Inside a current transformer, each end of the winding has to be joined to one core of the outgoing lead. This pin is the joint. It is pressed from below into a plastic post, 3.5 mm across at its end, with a hole 1.49 mm in diameter and 4.2 mm deep, and it must always stop at the same depth.

Taking the post's end face as datum, the housing floor is about 12 mm below. Two wires are hooked round the pin one above the other and soldered: a solid 1.7 mm copper wire and a stranded 1.5 mm² core. It carries 6 A continuously. The lead is gripped elsewhere, so the pin sees only handling forces while it's soldered. Two go in each unit, 40,000 a year.

Brass C260 heads well cold and takes tin, so the pin is made from 1.5 mm wire with its collar formed in one blow, then knurled at the pressed end and tinned for soldering.

It is 11 mm long. The upper 4 mm go into the post, and a collar 2.4 mm across and 0.6 mm thick seats on the post's face and sets the depth. That leaves 6.4 mm of bare pin for the two hooks, one above the other, and 5 mm between its tip and the floor. The section is 1.77 mm², so 6 A is 3.4 A/mm².

CAD program (CadQuery, mm):

```python
"""Terminal pin, as fitted: its free tip is at z = 0 and the post's end face at z = 7."""

import cadquery as cq

PIN_D, PIN_L, PIN_SEAT, PIN_COLLAR_D, PIN_COLLAR_T = 1.5, 11, 4, 2.4, 0.6

pin = (
    cq.Workplane("XY")
    .circle(PIN_D / 2)
    .extrude(PIN_L)
    # the collar seats on the post's end face; the knurl on the end above it is not drawn
    .union(
        cq.Workplane("XY", origin=(0, 0, PIN_L - PIN_SEAT - PIN_COLLAR_T))
        .circle(PIN_COLLAR_D / 2)
        .extrude(PIN_COLLAR_T)
    )
)

result = pin
```
